- This swinging side arm of a four-wheeled rover carries a front and a rear wheel drive. The same piece must fit left and right.
- Datum: pivot axis, at the face toward the body.
- Pivot shaft: 15 mm spigot, 9 mm hollow, four M3 on a 24 mm circle.
- Wheel drives: 170 mm ahead and behind, 65 mm lower. Each has a 30 mm spigot from outside and four M3 on 37 mm, between 44 mm flanges.
- Fixed 6 mm stop pin on the body, 26 mm below the pivot; swing 15° each way.
- Launch pin, 3 mm, from the body: 74.7 mm ahead, 28.6 mm down, reaching 3.1 mm into the arm; 125 N.
- A 3 mm lead runs from each motor's inner end to the shaft's outer end.
- Room: body 8 mm inward, wheels 15.5 mm outward.
- Load: 29 N up at one wheel, 10 N sideways at the ground, 100 mm below its axle.
- Dust and stones. Four a year.

Everything lies in one plane, so the arm is milled from 8 mm 6061 plate. All three seats are bored in one set-up, which holds their distances. The flanges of shaft and drives bear on the plate's two faces, so these must be parallel to keep the wheel axes parallel to the pivot.

The arms are 14 mm deep. At the pivot 29 N × 170 mm bends them with 4.9 N m; over a section modulus of 257 mm³ that is 19 MPa, plus about 20 from the sideways push, so light aluminium is enough.

A lead on the surface would be exposed to stones beside the wheel. It lies instead in a groove 4.4 mm wide and deep in the outer face, which leaves 3.6 mm of metal. Near each drive the lead comes through a slot, and a gusset makes up for the metal lost there.

An arc slot 6.6 mm wide rides on the stop pin and ends the swing, with no separate stops. Both arms have the 3.2 mm launch hole, so one piece serves either side.

CAD program (build123d, mm):

```python
"""Rocker. Origin: the pivot, on the inner face; z outward."""

import math
from build123d import *

AXLE_Y, AXLE_Z = 170, 100
HUB_PCD = 24
PIVOT_Z = 165
ROCKER_T = 8
ROCKER_W = 14
ROCK = 15
ROCKER_BOSS_R, STOP_R, STOP_PIN_D = 19, 26, 6
LEAD_WAY = 4.4
LEAD_BEND, LEAD_SLOT = 112, (157, -12)  # along and across an arm: where the groove turns down, and where the lead comes through, clear of the body at full travel
ROCKER_LENGTH = math.hypot(AXLE_Y, PIVOT_Z - AXLE_Z)
ROCKER_DROOP = math.degrees(math.atan2(PIVOT_Z - AXLE_Z, AXLE_Y))
ROCKER_ARMS = [Rot(0, 0, angle) for angle in (-ROCKER_DROOP, 180 + ROCKER_DROOP)]
DRIVE_FLANGE_D = 44
DRIVE_PCD = 37
DRIVE_SPIGOT = 30
PIVOT_BEARING = (15, 24)
LOCK_AT = 80
LOCK_HOLE = 3.2
LEAD_IN = 0.4
CLEAR = {2: 2.4, 2.5: 2.9, 3: 3.4, 4: 4.5, 6: 6.6}  # ISO 273 clearance holes
Z = Vector(0, 0, 1)
DOWN = (Align.CENTER, Align.CENTER, Align.MAX)


def polar(r, degrees):
    return r * math.cos(math.radians(degrees)), r * math.sin(math.radians(degrees))


def circle_of(pcd, count, start=45):
    return [polar(pcd / 2, start + 360 * k / count) for k in range(count)]


def tangent(point, r, side):
    """Where a line from the point touches the circle r about the origin."""
    return polar(r, math.degrees(math.atan2(point[1], point[0]) + side * math.acos(r / math.hypot(*point[:2]))))


def holes(places, d, depth):
    """Holes that go in from each place, against its z."""
    with Locations(*places):
        Cylinder(d / 2, depth, align=DOWN, mode=Mode.SUBTRACT)


def seats(places, d, depth):
    """Holes with a lead-in chamfer."""
    holes(places, d, depth)
    with Locations(*places):
        Cone(d / 2, d / 2 + LEAD_IN, LEAD_IN, align=DOWN, mode=Mode.SUBTRACT)


def outline(corners):
    """A sketch from corners (x, y) or (x, y, radius)."""
    with BuildSketch(mode=Mode.PRIVATE) as sketch:
        points = [c[:2] for c in corners]
        turning = sum(a[0] * b[1] - a[1] * b[0] for a, b in zip(points, points[1:] + points[:1]))
        Polygon(*(points if turning > 0 else points[::-1]), align=None)
        for x, y, radius in (c for c in corners if len(c) == 3):
            fillet(sketch.vertices().sort_by_distance((x, y, 0))[0], radius)
    return sketch.sketch


def on_arm(end, run, across=0):
    """A point of a left rocker's front (-1) or rear (1) arm, on the right the other way round, from the pivot: along it, and square to it upward."""
    c, s = polar(1, ROCKER_DROOP)
    return Vector(end * (run * c + across * s), across * c - run * s)


ENDS = (-1, 1)

ends = [(s * AXLE_Y, AXLE_Z - PIVOT_Z) for s in (1, -1)]
slack = math.degrees(0.3 / STOP_R)
with BuildPart() as rocker:
    with BuildSketch() as shape:
        with Locations(*ROCKER_ARMS):
            Rectangle(ROCKER_LENGTH, ROCKER_W, align=(Align.MIN, Align.CENTER))
        add(outline([(-30, -12), (-12, -STOP_R - 7), (12, -STOP_R - 7), (30, -12)]))
        Circle(ROCKER_BOSS_R)
        with Locations(*ends):
            Circle(DRIVE_FLANGE_D / 2)
        for end in ENDS:
            axle, start = on_arm(end, ROCKER_LENGTH), on_arm(end, LEAD_BEND, -ROCKER_W / 2)
            add(outline([tuple(p)[:2] for p in (on_arm(end, LEAD_BEND), start, axle + tangent(tuple(start - axle), DRIVE_FLANGE_D / 2, end), axle)]))  # gusset
        fillet(shape.vertices().filter_by(lambda v: Vector(v).length < ROCKER_LENGTH - 15), 8)
        SlotArc(Edge.make_circle(STOP_R, start_angle=270 - ROCK + slack, end_angle=270 + ROCK - slack), STOP_PIN_D + 0.6, mode=Mode.SUBTRACT)  # hard stops
        for end in ENDS:
            way_in, bend = on_arm(end, *LEAD_SLOT), on_arm(end, LEAD_BEND)
            SlotCenterPoint(way_in + (bend - way_in).normalized() * 7.5, way_in, LEAD_WAY, mode=Mode.SUBTRACT)  # the motor's lead comes through here
    extrude(amount=ROCKER_T)
    with BuildSketch(Plane.XY.offset(ROCKER_T)):
        for end in ENDS:
            SlotArc(Wire.make_polygon([on_arm(end, 28), on_arm(end, LEAD_BEND), on_arm(end, *LEAD_SLOT)], close=False), LEAD_WAY)
    extrude(amount=-LEAD_WAY, mode=Mode.SUBTRACT)
    top = lambda points: [(x, y, ROCKER_T) for x, y in points]
    holes(top([(0, 0)]), PIVOT_BEARING[0], ROCKER_T)
    seats(top(ends), DRIVE_SPIGOT, ROCKER_T)
    holes([on_arm(end, LOCK_AT) + Z * (ROCKER_T - LEAD_WAY) for end in ENDS], LOCK_HOLE, ROCKER_T)  # in both arms, so that it fits either side
    holes(top(circle_of(HUB_PCD, 4) + [(x + u, y + v) for x, y in ends for u, v in circle_of(DRIVE_PCD, 4)]), CLEAR[3], ROCKER_T)

result = rocker.part
```
